- Front bearing and face plate under the turning handle of an oven door.
- Datum: the spindle's axis where it meets the door's face.
- Spindle: 11.92 mm steel, turning 90° and back. It passes a 14 mm hole in the door's 1.5 mm sheet.
- Handle hub: its flat back runs 12 mm off the door. It is 30 mm wide, round above the axis and square to 24 mm below it. Springs hold it against this part with 440 N.
- Door sheet: two 4.2 mm holes for fixing from inside, 5 mm to each side and 19 mm below the axis.
- A hard pull on the handle gives 690 N across the bearing.
- Wiped with ethanol; no grease where hands go.
- Quantity: 300 a year.

Steel turns in this part and the handle slides on its face, both dry. Acetal suits that, and the pressures are low: 690 / (12 x 12) = 4.8 MPa in the bore, and about 0.6 MPa under the hub when it is turned sideways.

The thickness is the 12 mm between door and hub. The bore is reamed to 12 mm, which leaves the spindle 0.08 mm of play.

The outline follows the hub with a 2 mm border: 34 mm wide, round on top, square to 26 mm below the axis. The square foot makes room for the two screws below the bore, where they also stop the part from turning.

These are 3.5 x 9.5 mm tapping screws. Their 2.7 mm pilot holes are blind, 9.5 mm deep from the back. The screws reach 8 mm in, and the visible face stays whole. It is milled from the back with the bore in the same set-up, then faced to thickness.

The model, in CadQuery:

```python
"""Rose."""

import cadquery as cq

SMALL_PILOT = 2.7
ROSE_W = 34
ROSE_T = 12
ROSE_DROP = 26
ROSE_HOLES = [(-5, -19), (5, -19)]
ROSE_PILOT = (SMALL_PILOT, 9.5)
SPINDLE_D = 12


def arch(width, drop, thickness):
    """Round above the spindle, square below it."""
    return (
        cq.Workplane("XY")
        .moveTo(-width / 2, 0)
        .lineTo(-width / 2, -drop)
        .lineTo(width / 2, -drop)
        .lineTo(width / 2, 0)
        .threePointArc((0, width / 2), (-width / 2, 0))
        .close()
        .extrude(thickness)
        .edges("|Z and <Y")
        .fillet(3)
    )


spindle = cq.Workplane("XY").circle(SPINDLE_D / 2).extrude(ROSE_T)
pilots = (
    cq.Workplane("XY")
    .pushPoints(ROSE_HOLES)
    .circle(ROSE_PILOT[0] / 2)
    .extrude(ROSE_PILOT[1])
)

rose = arch(ROSE_W, ROSE_DROP, ROSE_T).cut(spindle).cut(pilots)

result = rose
```
